Top of a model servo's case: it closes the gear room and carries the servo in its tray. Heights z count from the case's underside, x from its middle.

- Case below: joint at z 25.5, outline 40 x 20; round-ended lip, R8.72 about x = ±10, up to 2 high, with a 0.5 seal cord round it.
- Four M2 screws from below at (±17.6, ±7.6), tips at z 32.1.
- Output shaft at x = -10, 6 mm thick at bearing and O-ring: bearing 13 x 3.5 on a shoulder at z 34.0, needing 0.1 end play; O-ring 6 x 1 centred at z 38.2; spline bare from z 39.3.
- Brass bushes, faces at z 33.85: 4.5 x 3.2 at x = 1, 4 x 2.2 at x = 10.
- Gears reach z 33.7, and radius 8.55 about the shaft.
- Tray face at z 26.5; screws on 48.8 x 10, in rubbers for 4.5 holes open outward.
- Stall: 390 N on the bearing, 300 N on the larger bush.
- Dust, splash; 1,500 a year.

Bearing, bushes and lip must line up, so one block of 6061-T6 carries all their seats. It is milled outside first; then the gear room and every seat are cut in one set-up. It is anodised black.

The room has R8.75 ends: 0.03 mm round the lip, 0.2 mm round the output wheel, and a 1.25 mm side wall. Its ceiling is at z 34.1. The bearing seat ends at z 37.6, which gives the 0.1 mm of end play.

Above it a 7.7 mm gland squeezes the O-ring by 15%. The gland reaches z 38.85, higher than the flat top at 38.4, so a stepped boss rises to 39.3 and leaves a 0.45 mm roof.

The M2 threads run to z 33. The screws engage 6.6 mm and stop 0.9 mm short of the end.

The ears are 2 mm thick and 54.6 mm over all, with a 0.5 mm blend at the root. A 0.4 mm rebate round the room's mouth squeezes the 0.5 mm cord.

The model, in CadQuery:

```python
"""Gear cover."""

import math
import cadquery as cq

LENGTH, WIDTH, CORNER = 40, 20, 0.8
SEAM_Z = 25.5
TOP_Z = 38.4
END_X = 10  # centres of the round ends of gear room and seal rebate
SCREW_X = 17.6
SCREW_Y = 7.6
SCREW_D = 2
THREAD_Z = 33
SOCKET_R = 8.75
LIP_R = 8.72
LEAD_IN, MOUTH, EDGE = 0.3, 0.2, 0.1  # chamfers at the mouths of bearing seat and bush seats; the ears' blend is EDGE narrower than the case
SEAL_W = 0.6
SEAL_DEPTH = 0.4
EAR_Z, EAR_T, EAR_SPAN, ROUND = 26.5, 2, 54.6, 2.5
EAR_BLEND, EAR_EDGE = 0.5, 0.2  # the blend at the ears' roots, and the chamfer round their tops
EAR_EDGE_X = 21.3  # the chamfer stops short of the body
MOUNT_X, MOUNT_Y, MOUNT_D, MOUNT_SLOT = 24.4, 5, 4.5, 3.3  # standard servo mount, 48.8 x 10
CROWN_HALF = [(-17.2, 7.35), (-9.2, 8.8), (1, 8.7), (16.5, 6.95)]  # the ridge from which the facets fall
CROWN = [(x, -y) for x, y in CROWN_HALF] + CROWN_HALF[::-1]
CROWN_Z, FACET_ANGLE = 38.6, 41  # the angle is from upright
BEVEL_Z, BEVEL_ANGLE = 38, 60  # the bevel round the top
NOTCH, NOTCH_R, NOTCH_Z = [(-12.4, 11), (-3.2, 6), (3.6, 11)], 1.6, 36.9
BOSS_STEPS, BOSS_EDGE = [(13.8, 38.9), (11.6, 39.3)], 0.25  # diameter and height of each step
PANEL_X, PANEL_L, PANEL_W, PANEL_R, PANEL_DEPTH = 6.3, 14.6, 11.6, 0.8, 0.2
SHAFT_HOLE = 6.2
CEILING_Z = 34.1
GLAND_D, GLAND_Z, GLAND_MOUTH = 7.7, 38.85, 8  # squeezes the shaft seal 15% and fills to 70%
SEAL_RAMP = 30  # the angle of the lead-ins that the shaft seal meets
DECK_Z = 23.8


def pitch_r(module, teeth):
    return module * teeth / 2


# module and teeth of each gear
SECOND_PINION, THIRD_WHEEL = (0.4, 9), (0.4, 36)
THIRD_PINION, OUTPUT_WHEEL = (0.5, 11), (0.5, 33)
OUTPUT_X = -END_X
CENTRE_X = OUTPUT_X + pitch_r(*OUTPUT_WHEEL) + pitch_r(*THIRD_PINION)
MOTOR_X = CENTRE_X + pitch_r(*THIRD_WHEEL) + pitch_r(*SECOND_PINION)
GEAR_PLAY = 0.15

# outside diameter and length of each bush
UPPER_BUSH = (4.5, 3.2)
SMALL_BUSH = (4, 2.2)
BUSH_PROUD = 0.2
BUSH_NOSE_L = 0.5
BUSH_PILOT = 0.2
SHIM_T = 0.1
SHIM_PLAY = 0.05
FIRST_PINION_L = 2.75
THIRD_PINION_L = 6.8
FIRST_Z = DECK_Z + BUSH_PROUD
THIRD_Z = FIRST_Z + FIRST_PINION_L + SHIM_PLAY + SHIM_T
TRAIN_TOP_Z = THIRD_Z + THIRD_PINION_L
UPPER_BUSH_Z = TRAIN_TOP_Z + GEAR_PLAY
SPLINE_TOP_Z = 43
UPPER_OD = 13
UPPER_W = 3.5
UPPER_SEAT_Z = CEILING_Z + UPPER_W
GLAND_RAMP_L = (GLAND_MOUTH - GLAND_D) / 2 / math.tan(math.radians(SEAL_RAMP))


def level(z, x=0):
    return cq.Workplane("XY", origin=(x, 0, z))


def oval(radius, depth):
    """The round-ended room of gears or seal, up from the seam."""
    return level(SEAM_Z).slot2D(2 * END_X + 2 * radius, 2 * radius).extrude(depth)


def bore(x, profile):
    """A stepped bore about the upright axis at x, from its radii and heights."""
    return cq.Workplane("XZ", origin=(x, 0, 0)).polyline(profile).close().revolve(360, (0, 0), (0, 1))


def bush_seat(x, outside, length):
    """Goes up from the ceiling; the bush's face lies at UPPER_BUSH_Z, proud of the seat's mouth."""
    radius, pilot = outside / 2, (outside - BUSH_PILOT) / 2
    top = UPPER_BUSH_Z + length
    return bore(x, [
        (0, CEILING_Z),
        (radius + MOUTH, CEILING_Z),
        (radius, CEILING_Z + MOUTH),
        (radius, top - BUSH_NOSE_L),
        (pilot, top - BUSH_NOSE_L),
        (pilot, top),
        (0, top),
    ])


def facet_run(z):
    """How far the facets stand outside the crown at this height."""
    return (CROWN_Z - z) * math.tan(math.radians(FACET_ANGLE))


def bevel_run(z):
    """How far the bevel stands outside its lower edge at this height."""
    return (BEVEL_Z - z) * math.tan(math.radians(BEVEL_ANGLE))


def crown(z, grow, corners):
    outline = cq.Wire.makePolygon([cq.Vector(x, y, z) for x, y in CROWN], close=True)
    return outline.offset2D(grow, corners)[0]


def notch(z, grow=0):
    outline = cq.Wire.makePolygon([cq.Vector(x, y, z) for x, y in NOTCH], close=True)
    if grow:
        outline = outline.offset2D(grow, "intersection")[0]
    tip = min(outline.Vertices(), key=lambda v: v.Center().y)
    return outline.fillet2D(NOTCH_R + grow, [tip])


def ears():
    """The plate under the cover's body, with open holes and a blend up to the body."""
    holes = level(EAR_Z).rarray(2 * MOUNT_X, 2 * MOUNT_Y, 2, 2).circle(MOUNT_D / 2).extrude(EAR_T)
    slots = (
        level(EAR_Z)
        .rarray(EAR_SPAN, 2 * MOUNT_Y, 2, 2)
        .rect(EAR_SPAN - 2 * MOUNT_X, MOUNT_SLOT)
        .extrude(EAR_T)
    )
    plate = (
        level(EAR_Z)
        .rect(EAR_SPAN, WIDTH)
        .extrude(EAR_T)
        .edges("|Z")
        .fillet(ROUND)
        .cut(holes)
        .cut(slots)
        .faces(">Z")
        .edges()
        .chamfer(EAR_EDGE)
        .union(level(EAR_Z).rect(2 * EAR_EDGE_X, WIDTH).extrude(EAR_T))
    )
    # the blend runs round the root of the body, and is then cut to width
    root = level(EAR_Z).rect(LENGTH, WIDTH).extrude(EAR_T + 2 * EAR_BLEND).edges("|Z").fillet(ROUND)
    root_z = EAR_Z + EAR_T
    blend = (
        level(EAR_Z)
        .rect(2 * EAR_EDGE_X, 2 * WIDTH)
        .extrude(EAR_T)
        .union(root)
        .edges(cq.selectors.BoxSelector(
            (-LENGTH / 2 - 0.1, -WIDTH / 2 - 0.1, root_z - 0.1),
            (LENGTH / 2 + 0.1, WIDTH / 2 + 0.1, root_z + 0.1),
        ))
        .fillet(EAR_BLEND)
        .intersect(cq.Workplane().box(EAR_SPAN, WIDTH - EDGE, TOP_Z, centered=(True, True, False)))
    )
    return plate.union(blend)


# body, cut back to the facets and the bevel
facets = cq.Solid.makeLoft([crown(z, facet_run(z), "arc") for z in (EAR_Z, TOP_Z)], True)
bevel = cq.Solid.makeLoft(
    [crown(z, facet_run(BEVEL_Z) + bevel_run(z), "intersection") for z in (EAR_Z, TOP_Z)], True
)
cover = (
    level(EAR_Z)
    .rect(LENGTH, WIDTH)
    .extrude(TOP_Z - EAR_Z)
    .edges("|Z")
    .fillet(ROUND)
    .intersect(cq.Workplane(obj=facets))
    .intersect(cq.Workplane(obj=bevel))
)

# waist notches
notch_foot = cq.Solid.extrudeLinear(notch(NOTCH_Z), [], cq.Vector(0, 0, BEVEL_Z - NOTCH_Z))
notch_bevel = cq.Solid.makeLoft([notch(z, -bevel_run(z)) for z in (BEVEL_Z, CROWN_Z)], True)
waist = cq.Workplane(obj=notch_foot).union(cq.Workplane(obj=notch_bevel)).mirror("XZ", union=True)
cover = cover.cut(waist)

# stepped boss and name panel
for diameter, top in BOSS_STEPS:
    step = level(TOP_Z, OUTPUT_X).circle(diameter / 2).extrude(top - TOP_Z)
    cover = cover.union(step.faces(">Z").edges().chamfer(BOSS_EDGE))
panel = level(TOP_Z, PANEL_X).rect(PANEL_L, PANEL_W).extrude(-PANEL_DEPTH).edges("|Z").fillet(PANEL_R)
cover = cover.cut(panel)

# ears, and the foot under them
foot = level(SEAM_Z).rect(LENGTH, WIDTH).extrude(EAR_Z - SEAM_Z).edges("|Z").chamfer(CORNER)
cover = cover.union(ears()).union(foot)

# gear room and seal rebate
cover = cover.cut(oval(SOCKET_R, CEILING_Z - SEAM_Z)).cut(oval(LIP_R + SEAL_W, SEAL_DEPTH))

# bearing seat, seal gland and shaft hole, with their lead-ins
cover = cover.cut(bore(OUTPUT_X, [
    (0, CEILING_Z),
    (UPPER_OD / 2 + LEAD_IN, CEILING_Z),
    (UPPER_OD / 2, CEILING_Z + LEAD_IN),
    (UPPER_OD / 2, UPPER_SEAT_Z),
    (GLAND_MOUTH / 2, UPPER_SEAT_Z),
    (GLAND_D / 2, UPPER_SEAT_Z + GLAND_RAMP_L),
    (GLAND_D / 2, GLAND_Z),
    (SHAFT_HOLE / 2, GLAND_Z),
    (SHAFT_HOLE / 2, SPLINE_TOP_Z),
    (0, SPLINE_TOP_Z),
]))

# bush seats and threads
for x, bush in ((CENTRE_X, UPPER_BUSH), (MOTOR_X, SMALL_BUSH)):
    cover = cover.cut(bush_seat(x, *bush))
threads = level(SEAM_Z).rarray(2 * SCREW_X, 2 * SCREW_Y, 2, 2).circle(SCREW_D / 2).extrude(THREAD_Z - SEAM_Z)
cover = cover.cut(threads)

result = cover
```
